- Job: the upper frame of a pool robot. It borders the basket opening, carries the lid's hinge and passes the carrying handle's pull to the body.
- Datum: x from the mid-plane, y along travel from the machine's centre, z up from the floor.
- Body: two screw seats at x ±62, y −151.5, z 211. Its upper edge, which the frame meets at the hinge end, lies on the line from (y, z) = (−220, 225.5) to (86, 122).
- Side bezels: screws along x at (y, z) = (−117, 235), (−20, 274.5), (130, 276), (160, 276) on each side.
- Handle: its underside lies at z 270, with screws at (±120, 194) and (±134, 186). It is hollow over a 3 mm base, which has slots for webs on the frame's arms. Lift 250 N upward at y 224, shared by both sides.
- Lid: 4 mm hinge pins along x at x ±123.5, y −151, z 239. The open lid must rest at 90°, with its lower edge at z 236.5.
- Rear cowl: screws at (±136, 56), z 218.
- The basket, with its handle folded, needs x ±136 clear from y −120 to 48.
- Chlorinated water and sun; 30,000 a year.

The lift and the hinge both need a stiff frame round a large opening, so the hinge-end deck and both side rails are one moulding. ASA stands the sun, and at this volume an injection mould pays.

Walls are 3.5 mm and the rails are hollow, open to the core. The opening is 282 mm wide and starts at y −134, which clears the folded basket handle.

Each handle arm is a channel: a 4 mm floor with two slanting webs, 3.3 mm thick (3.8 mm along y), up to z 282. If the inner screw takes all of the arm's 125 N, 24 mm from the rail, that is 3 N m, or about 7 MPa in a 16 mm high section. The pull lies beyond the screws and also twists the arm: at the rail it is 44 mm from the arm's middle, which makes 5.5 N m, nearly twice the bending. In the open channel alone that is about 25 MPa of shear, roughly where ASA yields, so the 7 MPa don't prove the arm. The joint also passes on some of the handle's bending; both are to be tested before the mould is made.

Forks on the deck hold the hinge pins in tight 4 mm holes. Their cheeks run on outward as sloping brackets, on which the open lid stands. The screws into the body sit in wells, because the deck is at z 233 and their seats are at z 211. A cove blends each rail into the deck.

The model, in build123d:

```python
"""Rim with rails."""

from functools import cache
from math import atan2, copysign, cos, radians, tan
from build123d import *

WALL = 3.5  # hull and covers
DRAFT = 0.6
GAP = 0.3  # between neighbouring covers
SIDES = (1, -1)
PILOT, CLEAR, BOSS = 2.9, 3.9, 7.6  # for thread-forming screws of 3.5 mm
PIN_TIGHT = 4
PLAN = ((0, -171, 1000), (167.5, -154, 24), (167.5, 181, 14), (0, 209, 500), (-167.5, 181, 14), (-167.5, -154, 24))
RIM_LINE = ((-220, 225.5), (86, 122), (160, 136.5), (260, 136.5))
DECK_SCREW_X, DECK_SCREW_Y, DECK_SEAT_Z = 62, -151.5, 211
SEAM = ((-149, 178, 20), (-109, 268, 45), (15, 287, 500), (110, 282, 300), (181, 282, 14), (180, 250, 200), (162, 90, 15), (-140, 90, 15))
RAIL_RISE, RAIL_INNER_X, RAIL_OUTER_X, RAIL_INNER_R, RAIL_OUTER_R, RAIL_DATUM_Z = 13, 143.5, 167.4, 5, 13.5, 220
RAIL_END_Z, RAIL_SKIRT_Z, RAIL_SKIRT_Y = 266, 215, 64
RAIL_VENTS = (34, 118)
KNEE_ROWS = ((-2, -149.5, 161.5), (1.5, -142.6, 164.3), (6, -138, 165.8), (15, -131.6, 166.2))  # height over the deck, y of the front, x of the outer side
BEZEL_SCREWS = ((-117, 235), (-20, 274.5), (130, 276), (160, 276))
DECK_Z, DECK_R, BAY_Y, BAY_X = 233, 8, -134, 141
COWL_SCREW_X = 136
COWL_SCREW_Y = 56
COWL_SEAT_Z = 218
HANDLE_Z = 270
HANDLE_SCREWS = ((120, 194), (134, 186))
ARM_FLOOR, ARM_ROOT_X, ARM_TOP_Z = ((111, 185, 3), (146, 166), (146, 191), (117, 208, 3)), 146, 282  # each rail's arm for the handle, a channel
ARM_WEBS, ARM_TIP_X, ARM_WEB_W = ((185.7, 170.5), (201.7, 184.6)), 117, 3.8  # y of its webs at the tip and at the root
HINGE_Y = -151
HINGE_Z = 239
HINGE_X = 123.5
LID_STOP_Y = -171
LID_FOOT_Z = 236.5


def plane(axis, at=0):
    """The plane across an axis. Its coordinates are (y, z), (x, z) or (x, y)."""
    return {"x": Plane.YZ.offset(at), "y": Plane.XZ.offset(-at), "z": Plane.XY.offset(at)}[axis]


def outline(corners, inset=0, on=Plane.XY):
    """A closed outline through corners (u, v) or (u, v, radius), moved inward by inset."""
    spots = [Vector(*c[:2]) for c in corners]
    ring = list(zip(spots[-1:] + spots, spots, spots[1:] + spots[:1], corners))
    hand = copysign(1, sum(p.cross(q).Z for _, p, q, _ in ring))
    bends = []
    for before, p, after, corner in ring:
        a, b = (p - before).normalized(), (after - p).normalized()
        turn = atan2(a.cross(b).Z, a.dot(b))
        p += Vector(-a.Y - b.Y, a.X + b.X) * (hand * inset / (1 + a.dot(b)))
        r = max(corner[2] - inset * copysign(1, turn * hand), 0.4) if corner[2:] and corner[2] else 0
        run = r * tan(abs(turn) / 2)
        bends.append([p - a * run, p + (b - a).normalized() * r * (1 / cos(turn / 2) - 1), p + b * run] if r else [p])
    bends = [[on.from_local_coords(p) for p in bend] for bend in bends]
    edges = []
    for bend, following in zip(bends, bends[1:] + bends[:1]):
        edges += [Edge.make_three_point_arc(*bend)] if len(bend) > 1 else []
        edges.append(Edge.make_line(bend[-1], following[0]))
    return Wire(edges)


def rect(u0, u1, v0, v1, r=0):
    return ((u0, v0, r), (u1, v0, r), (u1, v1, r), (u0, v1, r))


def prism(corners, axis, start, end, inset=0):
    on = plane(axis, start)
    return Solid.extrude(Face(outline(corners, inset, on)), plane(axis, end).origin - on.origin)


def stepped(corners, axis, *levels):
    """A straight loft of one outline through levels (place, inset)."""
    return Solid.make_loft([outline(corners, inset, plane(axis, at)) for at, inset in levels], ruled=True)


def lean(length, draft=DRAFT):
    return abs(length) * tan(radians(draft))


def tapered(corners, axis, start, end, inset=0, draft=DRAFT):
    """An extrusion with draft, which narrows from start to end."""
    return stepped(corners, axis, (start, inset), (end, inset + lean(end - start, draft)))


def rod(axis, u, v, start, end, d, draft=0):
    """A boss or hole along an axis; with draft it narrows from start to end."""
    on = plane(axis, start)
    way = plane(axis, end).origin - on.origin
    foot = Plane(on.from_local_coords((u, v)), z_dir=way)
    if draft:
        return Solid.make_cone(d / 2, d / 2 - lean(way.length, draft), way.length, foot)
    return Solid.make_cylinder(d / 2, way.length, foot)


def pilot(axis, u, v, mouth, floor):
    """The cored hole for a thread-forming screw."""
    return rod(axis, u, v, mouth, floor, PILOT, DRAFT)


def box(x0, x1, y0, y1, z0, z1):
    return Solid.make_box(abs(x1 - x0), abs(y1 - y0), abs(z1 - z0), Plane((min(x0, x1), min(y0, y1), min(z0, z1))))


def above(line, lift=0):
    """All that lies over a line of the side view."""
    return prism((*((y, z + lift) for y, z in line), (line[-1][0], 600), (line[0][0], 600)), "x", -260, 260)


def rail_x(z, inner=False):
    shift = (z - RAIL_DATUM_Z) * tan(radians(DRAFT))
    return RAIL_INNER_X + shift if inner else RAIL_OUTER_X - shift


@cache
def rail_skin(t):
    """The right rail with its pillar, t inside the outer form."""
    leaning = lambda inner, far: prism(((rail_x(60, inner) + (t if inner else -t), 60), (rail_x(320, inner) + (t if inner else -t), 320), (far, 320), (far, 60)), "y", -300, 300)
    with BuildPart() as rail:
        add(prism(SEAM, "x", RAIL_INNER_X - 0.5 + t, 180, t - RAIL_RISE))
        add(leaning(False, 200), mode=Mode.SUBTRACT)
        for k, radius in ((-1, RAIL_OUTER_R), (0, RAIL_INNER_R)):
            fillet(rail.faces().filter_by(GeomType.PLANE).sort_by(Axis.X)[k].edges(), radius - t)
        add(leaning(True, 100), mode=Mode.SUBTRACT)
    return rail.part.solid()


@cache
def deck_skin(t):
    """The rim round the hinge end."""
    with BuildPart() as deck:
        add(stepped(PLAN, "z", (170, t - 0.1), (DECK_Z - t, t + 0.9)))
        fillet(deck.edges().group_by(Axis.Z)[-1], DECK_R - t)
        add(box(-200, 200, -125 + t * 3, 300, 0, 300), mode=Mode.SUBTRACT)
    return deck.part.solid()


def frame_side_holes():
    return [rod("x", y, z, RAIL_INNER_X + WALL + 2, RAIL_INNER_X - 1, CLEAR) for y, z in BEZEL_SCREWS]


def fork_hole():
    return rod("x", HINGE_Y, HINGE_Z, HINGE_X + 7, HINGE_X - 7, PIN_TIGHT)


def lid_stop_edge(lift=0):
    """The sloping underside of the brackets on which the open lid stands."""
    return ((LID_STOP_Y, LID_FOOT_Z - 2.5 + lift), (-157, LID_FOOT_Z - 15 + lift))


def knee_blend(t):
    """The cove where a rail rises out of the deck; its hollow, t inside it, narrows upward."""
    sections = []
    for rise, front, outer in KNEE_ROWS:
        inner, outer = RAIL_INNER_X + 0.6 + t + lean(rise), KNEE_ROWS[0][2] - t / 2 - lean(rise) if t else outer
        sections.append(outline(((inner, front + 0.8 * t, 3 - t / 2), (outer, front + 0.8 * t, 14 - 1.5 * t), (outer, -114), (inner, -114)), on=plane("z", DECK_Z + rise - 0.6 * t)))
    return Solid.make_loft(sections)


def cowl_boss(inset=0):
    return rod("z", COWL_SCREW_X, COWL_SCREW_Y, COWL_SEAT_Z - 1, COWL_SEAT_Z - 14 + inset, BOSS - 2 * inset, DRAFT)


def arm_webs(play=0):
    """The two upright webs of the right rail's arm; they reach through the handle's base and fill its end."""
    plans = [((ARM_TIP_X, tip), (ARM_ROOT_X, root), (ARM_ROOT_X, root + ARM_WEB_W), (ARM_TIP_X, tip + ARM_WEB_W)) for tip, root in ARM_WEBS]
    return [tapered(plan, "z", HANDLE_Z - 1, ARM_TOP_Z, -play) for plan in plans]


skirt = ((-150, 100), (-150, RAIL_SKIRT_Z), (RAIL_SKIRT_Y, RAIL_SKIRT_Z), (RAIL_SKIRT_Y + 8, RAIL_END_Z), (260, RAIL_END_Z), (260, 100))
with BuildPart() as half:
    add([deck_skin(0), rail_skin(0), knee_blend(0)])
    add(box(-200, 0, -300, 300, 0, 400), mode=Mode.SUBTRACT)
    add(deck_skin(WALL), mode=Mode.SUBTRACT)
    add(rail_skin(WALL), mode=Mode.SUBTRACT)
    add(knee_blend(WALL), mode=Mode.SUBTRACT)
    add(prism(rect(-BAY_X, BAY_X, BAY_Y, 0, 8), "z", 200, DECK_Z + 1), mode=Mode.SUBTRACT)
    add(above(RIM_LINE, GAP / 3), mode=Mode.INTERSECT)
    add(prism(SEAM, "x", 152, 200), mode=Mode.SUBTRACT)
    add([prism(skirt, "x", 130, 200) & box(0, 200, -122, 300, 0, 400)], mode=Mode.SUBTRACT)
    add([prism(rect(150.5, 154.5, y - 5, y + 5, 1.5), "z", 285, 310) for y in RAIL_VENTS], mode=Mode.SUBTRACT)
    # upstand along the bay, and the hinge's fork, whose cheeks run on under the lid as its stop
    add(tapered(rect(-1, 112, BAY_Y - 2.4, BAY_Y - 0.2), "z", DECK_Z - 1, DECK_Z + 5))
    ear = ((HINGE_Y - 4.7, DECK_Z - 3.5), (HINGE_Y + 5.5, DECK_Z - 2), (HINGE_Y + 4.4, HINGE_Z + 4.5, 4.2), (HINGE_Y - 4.4, HINGE_Z + 4.5, 4.2))
    add([prism(ear, "x", HINGE_X + s * 1.9, HINGE_X + s * 6) for s in SIDES])
    stop = prism((*lid_stop_edge(), (-155.6, LID_FOOT_Z - 15), (-155.6, DECK_Z - 3), (-154, LID_FOOT_Z - 0.4), (LID_STOP_Y, LID_FOOT_Z + 0.1)), "x", 100, 140)
    add([stop & tapered(rect(HINGE_X + s * 1.95, HINGE_X + s * 5.95, -180, -140), "z", LID_FOOT_Z - 15, LID_FOOT_Z + 1) for s in SIDES])
    # well for the screw into the hull, and lugs for the cowl and the handle
    add(rod("z", DECK_SCREW_X, DECK_SCREW_Y, DECK_Z - 1, DECK_SEAT_Z, 13.6, DRAFT))
    add(rod("z", DECK_SCREW_X, DECK_SCREW_Y, DECK_Z + 1, DECK_SEAT_Z + WALL, 9.2, DRAFT), mode=Mode.SUBTRACT)
    add([tapered(rect(COWL_SCREW_X - 5.5, RAIL_INNER_X + 1.5, COWL_SCREW_Y - 6, COWL_SCREW_Y + 5, 1), "z", RAIL_SKIRT_Z, COWL_SEAT_Z), cowl_boss()])
    add([tapered(ARM_FLOOR, "z", RAIL_END_Z, HANDLE_Z), *arm_webs()])
    add([rod("z", DECK_SCREW_X, DECK_SCREW_Y, DECK_SEAT_Z - 1, DECK_Z, CLEAR), pilot("z", COWL_SCREW_X, COWL_SCREW_Y, COWL_SEAT_Z, COWL_SEAT_Z - 11.5), fork_hole(), *frame_side_holes(),
         *(rod("z", x, y, RAIL_END_Z - 1, HANDLE_Z + 1, CLEAR) for x, y in HANDLE_SCREWS)], mode=Mode.SUBTRACT)
    add(box(-200, 0, -300, 300, 0, 400), mode=Mode.SUBTRACT)
with BuildPart() as frame:
    add(half.part)
    mirror(about=Plane.YZ)

result = frame.part
```
